Inner side plate of the left track frame on a 3.1 t tracked mulcher; it stands inside the belt loop. Positions are (y rearward, z above ground), in mm.
- Travel motor at (960, 400): 190 body through the plate, fitted from the rear; twelve M16 threads on a 228 circle, one straight up. The belt pulls it forward with up to 53 kN, 80 outboard of its seat. Ribs welded inboard back up the seat.
- M16 roller bolts: z 135, y −192 to 923 every 223; also (430, 470).
- Two 100 square beams, corners R20, welded through at (−90, 350) and (550, 350).
- Accumulator: M10 at (478, 262) and (478, 318).
- Hose grommet: 30 hole at (155, 385).
- Socket access to M12 bolts at y −50, 155 and 813, z 180 and 214.
- Belt's inner face: R178 round the motor, R200 round (−458, 265), R70 round the rollers.
- 25 a year.

The overhung motor sets the thickness: 53 kN at 80 mm is a moment of 4.2 kNm on the seat. I take 15 mm S355, and leave the rest of the stiffness to the welded ribs. Everything else is outline and holes in one plane, so the plate is laser-cut and needs no bending.

The motor has to come in from the rear, so its opening is a slot 190.6 wide that runs out through the rear edge. That leaves plate under seven of the twelve threads, on the front half of the circle, and these get 17.5 holes. The seat's outer edge is R157, about 20 mm inside the belt.

The beam windows are 101.1 square. Square tube of this size may be up to 0.8 oversize by EN 10219-2, and a window of 100.3, which suits a beam of exactly 100, would be 0.5 too small for it; 101.1 leaves the largest tube 0.3 of play. The smallest, 99.2, has a gap of 0.95 a side, which the fillet welds bridge, so a jig centres the beams in their windows before they are tacked. The tube's walls may also bulge: measure it before the plate is cut, and if its widest place is over 100.8, raise BEAM_OVER to suit. Roller bolts pass through 17 mm holes. Three upright slots of 28 × 64 each let a socket reach two of the M12 bolts.

The part in OpenSCAD (millimetres):

```openscad
// Left inner plate.

$fn = 96;

TRACK_T = 65;
SPROCKET = [960, 400];
ROLLER_D = 140;
ROLLER_PITCH = 223;
ROLLER_REAR = 923;
ROLLERS = [for (k = [0:5]) [ROLLER_REAR - k * ROLLER_PITCH, TRACK_T + ROLLER_D / 2]];
TOP_ROLLER = [430, 470];
INNER_T = 15;
FRAME_TOP = [803, 497];
THRUST_Y = 112;
THRUST_T = 20;
WALL_Y = 775;
WALL_T = 15;
STAY_Y = -88;
GUIDE_LUG = 46;
GUIDE_BOLTS = [180, 214];
GUIDE_WALLS = [[STAY_Y, WALL_T], [THRUST_Y, THRUST_T], [WALL_Y, WALL_T]];
GUIDE_Y = [for (w = GUIDE_WALLS) w[0] + w[1] + GUIDE_LUG / 2];
ACCUMULATOR = [478, 290];
ACCUMULATOR_BOLTS = [-28, 28];
DRIVE_PCD = 228;
DRIVE_BODY = 190;
BEAM = 100;
BEAM_OVER = 0.8;  // the tube may be this much oversize by EN 10219-2
BEAM_WALL = 10;
BEAM_Z = 350;
BEAM_Y = [-90, 550];
TENSION_HOLE = [155, 385];
TENSION_HOLE_D = 30;
SEAM = 0.3;  // play of a tube or hub in the plate that it is welded into

function polar(r, angle, about = [0, 0]) = about + r * [cos(angle), sin(angle)];

function toward(p, q) = let (v = [q.x - p.x, q.y - p.y]) v / norm(v);

// The points of the arc that rounds corner p, whose third number is the radius.
function corner(before, p, after) =
    let (here = [p.x, p.y], r = p[2])
    r == 0 ? [here] :
    let (
        a = toward(p, before),
        b = toward(p, after),
        half = acos(a * b) / 2,
        centre = here + (a + b) / norm(a + b) * r / sin(half),
        from = here + a * r / tan(half) - centre,
        start = atan2(from.y, from.x),
        sweep = sign(cross(-a, b)) * (180 - 2 * half),
        n = ceil($fn * abs(sweep) / 360) + 1
    )
    [for (i = [0:n]) polar(r, start + sweep * i / n, centre)];

// A polygon through the points; a point's third number rounds that corner.
module outline(points) {
    n = len(points);
    polygon([
        for (k = [0:n - 1])
            each corner(points[(k + n - 1) % n], points[k], points[(k + 1) % n])
    ]);
}

// The area within a band round wheels [u, v, radius].
module band(wheels) {
    hull()
        for (w = wheels)
            translate([w.x, w.y]) circle(w[2], $fn = 192);
}

module holes(points, d) {
    for (p = points)
        translate(p) circle(d = d);
}

module windows(points, w, h, r) {
    for (p = points)
        translate(p)
            hull()
                for (x = [-1, 1], y = [-1, 1])
                    translate([x * (w / 2 - r), y * (h / 2 - r)]) circle(r);
}

DRIVE_BOLTS = [for (k = [0:6]) polar(DRIVE_PCD / 2, 90 + k * 360 / 12, SPROCKET)];

module frame_side() {
    outline([
        [FRAME_TOP.x, FRAME_TOP.y, 8], [815, 300, 30], [968, 215, 30], [968, 92, 40],
        [-500, 92, 60], [-560, 200, 60], [-545, 387, 90]
    ]);
    outline([
        [TOP_ROLLER.x - 70, 450, 0],
        [TOP_ROLLER.x, TOP_ROLLER.y + 36, 35],
        [TOP_ROLLER.x + 70, 460, 0]
    ]);
}

module plate() {
    beam_hole = BEAM + BEAM_OVER + SEAM;
    drive_hole = DRIVE_BODY + 0.6;

    rotate([90, 0, 90])
        linear_extrude(INNER_T, center = true)
            difference() {
                union() {
                    frame_side();
                    band([[SPROCKET.x, SPROCKET.y, 157], [520, 440, 48], [880, 220, 80]]);
                }
                // the motor slides in from behind
                windows([SPROCKET + [150, 0]], 300 + drive_hole, drive_hole, drive_hole / 2, $fn = 192);
                holes(DRIVE_BOLTS, 17.5);
                holes(concat(ROLLERS, [TOP_ROLLER]), 17);
                windows([for (y = BEAM_Y) [y, BEAM_Z]], beam_hole, beam_hole, 2 * BEAM_WALL);
                holes([TENSION_HOLE], TENSION_HOLE_D);
                holes([for (z = ACCUMULATOR_BOLTS) ACCUMULATOR + [0, z]], 11);
                // a socket reaches the guide's bolts through these
                windows([for (y = GUIDE_Y) [y, (GUIDE_BOLTS[0] + GUIDE_BOLTS[1]) / 2]], 28, 64, 14);
            }
}

plate();
```
